Motors leave our works with two open cable connectors, and each needs a cover against dirt and knocks until the cable is plugged in. That makes 2,400 a year.

The connector's mouth is an M23 x 1 outside thread, 13.5 mm long from its end face back to a shoulder ring of 23.8 mm. Contacts lie inside the mouth, behind the end face. The second connector is parallel, 32.5 mm away from axis to axis, and wears the same cover.

It should go on with a push, stay on in a carton, and come off with two fingers, without turning and without tools. It is thrown away afterwards, so it has to be cheap. It must not scratch the thread or leave chips in it.

A throwaway push-on part with a soft grip points to LDPE, injection moulded with a wall of about 1 mm that thickens to 1.9 mm at the floor. It is softer than the thread and springs.

The socket is 13.5 mm deep, so the cap's mouth meets the shoulder ring as its floor meets the connector's end. Its bore is 23.3 mm at the floor and opens with 0.6° of draft, clear of the thread all round. Three ribs do the gripping: their crests lie on 22.6 mm at the floor and 22.8 mm at their other end, and the wall springs outward at the ribs and a little inward between them. They are 8 mm long at the floor end, with a 2.5 mm lead-in, so the cap centres before it grips.

Beyond the floor the wall runs on as an open flare to 28.5 mm, 19.5 mm from the mouth. Two fingers can pull behind it, and the neighbouring cap is still 4 mm away. The mould parts at the flare's rim.

The part in build123d (millimetres):

```python
"""Dust cap.

Its origin is on its axis, in the mouth that meets the shoulder ring; floor and flare lie toward +Y.
BARREL_END and MOUTH_END are lengths along the connector, from the upright axis on which it swivels.
"""

import math
from build123d import *

BARREL_END = 22.5
BARREL_RING_L = 1.5
MOUTH_THREAD = 23
MOUTH_END = 37.5
CAP_WALL, CAP_BLEND, DRAFT = 1, 0.4, 0.6
CAP_PLAY, CAP_GRIP = 0.3, 0.4  # the bore is clear; three ribs in it grip, and the wall springs between them
RIB_R, RIB_L, RIB_LEAD_IN, RIB_ANGLES = 0.5, 8, 2.5, (60, 180, 300)
DUST_CAP_Y = BARREL_END + BARREL_RING_L
DUST_CAP_L, DUST_CAP_FLARE_D, DUST_CAP_FLARE_Y = 19.5, 28.5, 8


def half_section(corners):
    """Half of a turned section from corners (diameter, y); a third value chamfers that corner."""
    with BuildSketch() as section:
        Polygon(*[(d / 2, y) for d, y, *_ in corners], align=None)
        for d, y, *size in corners:
            if size:
                chamfer(vertices().sort_by_distance((d / 2, y, 0))[0], size[0])
    return section.sketch


TAPER = math.tan(math.radians(DRAFT))


def grip_ribs(d, floor):
    """Ribs that grip a diameter; they run from a cap's floor toward +Y, and end in a lead-in."""
    crest, low = (d - CAP_GRIP) / 2, RIB_R - RIB_L * TAPER
    with BuildPart() as rib:
        revolve(half_section([(0, floor), (2 * RIB_R, floor), (2 * low, floor + RIB_L), (0.2, floor + RIB_L + RIB_LEAD_IN), (0, floor + RIB_L + RIB_LEAD_IN)]), Axis.Y)
    return [Rot(0, a, 0) * Pos(0, 0, crest + RIB_R) * rib.part for a in RIB_ANGLES]


DUST_CAP_DEPTH = MOUTH_END - DUST_CAP_Y
DUST_CAP_BORE = MOUTH_THREAD + CAP_PLAY
DUST_CAP_D = DUST_CAP_BORE + 2 * CAP_WALL
DUST_CAP_SECTION = [
    (DUST_CAP_BORE + 2 * DUST_CAP_DEPTH * TAPER, 0), (DUST_CAP_D, 0), (DUST_CAP_D + 2 * DUST_CAP_FLARE_Y * TAPER, DUST_CAP_FLARE_Y),
    (DUST_CAP_FLARE_D - 0.1, DUST_CAP_L - 1.5), (DUST_CAP_FLARE_D, DUST_CAP_L), (DUST_CAP_FLARE_D - 2 * CAP_WALL, DUST_CAP_L),
    (DUST_CAP_BORE + CAP_WALL, DUST_CAP_DEPTH + CAP_WALL), (0, DUST_CAP_DEPTH + CAP_WALL), (0, DUST_CAP_DEPTH), (DUST_CAP_BORE, DUST_CAP_DEPTH)]

with BuildPart() as cap:
    with BuildSketch():
        add(half_section(DUST_CAP_SECTION))
        fillet([v for v in vertices() if v.X > 0 and DUST_CAP_DEPTH - 0.1 < v.Y < DUST_CAP_DEPTH + CAP_WALL + 0.1], CAP_BLEND)  # both sides of the floor
    revolve(axis=Axis.Y)
    add([Rot(0, 0, 180) * rib for rib in grip_ribs(MOUTH_THREAD, -DUST_CAP_DEPTH)])

result = cap.part
```
